- Floor of a spraying drone's hub. Datum: centre, +x right, +y rear.
- Four arm clamps on the diagonals: M4 screws 91 and 131 mm out, 19.5 mm to each side. Each arm brings 64 N m.
- Four leg mounts below: M4 at (±100.8, ±64), (±116.8, ±59) and (±116.8, ±69). A hard landing brings up to 68 N m each, at which the leg bends.
- Upper plate: 1.9 mm sheet, 38 mm above this one, screwed to the same clamps and, over a post on each leg mount, to the mounts. Both plates take the moments together.
- M3 screws: hood blocks (±44, ±111.9), circuit board (±55, ±22), hose tees (±122, ±8).
- Strain reliefs in 12 mm holes at (±27, -111). Grommet in an 18 mm hole at (-88, 0), for sheet of 2.5 to 3 mm.
- Hood's inside: 270 x 250 mm, cut off 141 mm from the centre on the diagonals. Its front and rear sides fall back 5 mm between x = 53 and 80.
- Spray drift; 300 a year.

Everything on this piece is an outline or a through hole, so I laser cut it from sheet. At 300 a year that needs no tool, and a changed hole costs nothing. 6061-T6, tumbled and anodised, stands up to spray drift.

The middles of the two plates lie 40 mm apart, so an arm's 64 N m pulls along this one with 1.6 kN, or 0.4 kN at each of the clamp's four screws. A leg's 68 N m pulls with 1.7 kN, or 0.6 kN at each of three. That is under 60 MPa at the holes, and 6061-T6 yields at 240 MPa. Alone the plate would not do: 64 N m would put over 320 MPa into it, even across its whole 183 mm at the inner clamp screws.

The sheet is 2.54 mm (0.100 in) thick, which is stocked in 6061-T6 and inside the grommet's range. 2.66 mm would suit the grommet too, but it is a steel gauge in which 6061-T6 is not stocked.

The outline is 268 x 248 mm with cut corners, 1 to 2 mm inside the hood. Outside the outermost clamp holes 6 mm of metal remains. Corners are rounded to 6 mm. M4 holes are 4.5 mm and M3 holes 3.4 mm, so that clamps and mounts can settle before they are tightened.

CAD program (CadQuery, mm):

```python
"""Lower plate."""

import math
import cadquery as cq

ARM_Z = 343                       # arm axes above the ground
ARM_ANGLES = (45, 135, 225, 315)
CLEAR = {3: 3.4, 4: 4.5, 5: 5.5}
PLATE_T = 2.54                    # 0.100 in, a stock size of 6061-T6; the grommet takes 2.5 to 3
CLAMP_AT, CLAMP_JAW = 111, 20     # its middle along the arm, and from there to each jaw's screws
CLAMP_H = 19
CLAMP_SCREW = 19.5
DECK_Z = ARM_Z - CLAMP_H          # top of the lower plate
BELLY_Z = DECK_Z - PLATE_T
LOWER_OUTLINE = [(53, 124), (78, 119), (134, 63)]
RELIEFS, RELIEF_D = [(-27, -111), (27, -111)], 12                 # battery leads
GROMMET_AT = (-88, 0)
GROMMET_D = 18
BLOCK = 12.7
BLOCK_X = 44
BLOCK_FOOT = 13
CANOPY_Z = 322
CANOPY_WALL = 1.7
CANOPY_DRAFT = 3
CANOPY_PLAN = [(53, 127), (80, 122), (137, 65)]
LEG_SPLAY = 20
LEG_Y = 64
SKID_X = 234
SHOE_D = 26
SKID_Z = SHOE_D / 2
LEG_SPAN = (BELLY_Z - SKID_Z) / math.cos(math.radians(LEG_SPLAY))
LEG_X = SKID_X - LEG_SPAN * math.sin(math.radians(LEG_SPLAY))
MOUNT_SCREWS = [(-21, 0), (-5, -5), (-5, 5)]
TEE_X = 122
BOARD_SCREWS = [(x, y) for x in (-55, 55) for y in (-22, 22)]


def tan(degrees):
    return math.tan(math.radians(degrees))


def mirrored(half):
    """An outline from its right half."""
    return [*half, *[(-x, y) for x, y in reversed(half)]]


def quartered(quarter):
    """An outline from one quarter."""
    return mirrored([*[(x, -y) for x, y in quarter], *reversed(quarter)])


def turned(points, degrees):
    """Points turned about the origin."""
    c, s = math.cos(math.radians(degrees)), math.sin(math.radians(degrees))
    return [(c * x - s * y, s * x + c * y) for x, y in points]


JAW_SCREWS = [(x, y) for x in (-CLAMP_JAW, CLAMP_JAW) for y in (-CLAMP_SCREW, CLAMP_SCREW)]
ROOT_SCREWS = [p for a in ARM_ANGLES for p in turned([(CLAMP_AT + x, y) for x, y in JAW_SCREWS], a)]
LEG_SCREWS = [p for side in (0, 180) for leg_y in (-LEG_Y, LEG_Y)
              for p in turned([(LEG_X + x, leg_y + y) for x, y in MOUNT_SCREWS], side)]
WALL_Y = CANOPY_PLAN[0][1] - CANOPY_WALL - (DECK_Z + BLOCK / 2 - CANOPY_Z) * tan(CANOPY_DRAFT)
BLOCK_SCREWS = [(x, y) for x in (-BLOCK_X, BLOCK_X) for y in (BLOCK_FOOT - WALL_Y, WALL_Y - BLOCK_FOOT)]
SMALL_SCREWS = [*BLOCK_SCREWS, *BOARD_SCREWS,
                *[(s * TEE_X, y) for s in (1, -1) for y in (-8, 8)]]

plate = (
    cq.Workplane("XY")
    .polyline(quartered(LOWER_OUTLINE)).close()
    .extrude(PLATE_T)
    .edges("|Z").fillet(6)
    .faces(">Z").workplane(origin=(0, 0, 0))
    .pushPoints([*ROOT_SCREWS, *LEG_SCREWS]).hole(CLEAR[4])
    .pushPoints(SMALL_SCREWS).hole(CLEAR[3])
    .pushPoints(RELIEFS).hole(RELIEF_D)
    .pushPoints([GROMMET_AT]).hole(GROMMET_D)
)

result = plate
```
